A glass code disc, 36 x 10 x 1 mm, has to run true on the 5.98 mm tail of a motor shaft at 3,000 rpm, and this hub carries it. The hub stands on a shim at the shaft's shoulder, and the shim's outer face is taken as zero; the disc's near face must lie at 8, the shaft ends at 11, and a fixed optical head begins 11.5 mm from the axis. During assembly the disc is turned to match the rotor's poles and then fixed at that angle, with access only from the side; it should come off again for repair, and the maker needs 2,000 hubs a year.

Wobble of the disc changes its gap to the optical head, so the bore, the 9.95 mm pilot and the face behind the disc are all turned in one chucking. Aluminium 6061-T6 bar cuts cleanly and adds little inertia.

The body is 16 mm across and 8 long, 3.5 mm clear of the head. That leaves a ring 3 mm wide round the pilot, where the glass is bonded. The pilot is 2 mm long for a 1 mm disc and has 0.05 mm of play in it, room to centre the tracks under a microscope before the adhesive sets.

One M3 set screw enters from the side at 4.5, through a 5 mm wall. It sets only the angle, because the shim already sets the height. Slackened, it lets the hub turn or come off.

CAD program (CadQuery, mm):

```python
"""Disc hub."""

import cadquery as cq

EDGE = 0.3
HUB_BORE = 6
HUB_D, HUB_L, HUB_PILOT_D, HUB_PILOT_L, HUB_SCREW_Z = 16, 8, 10, 2, 4.5

hub = (
    cq.Workplane("XY")
    .circle(HUB_D / 2)
    .extrude(HUB_L)
    .faces(">Z")
    .workplane()
    .circle((HUB_PILOT_D - 0.05) / 2)
    .extrude(HUB_PILOT_L)
    .faces(">Z")
    .workplane()
    .hole(HUB_BORE)
    .faces("<Z or >Z")
    .edges()
    .chamfer(EDGE)
)

screw_hole = cq.Workplane("YZ").center(0, HUB_SCREW_Z).circle(3 / 2).extrude(HUB_D)

result = hub.cut(screw_hole)
```
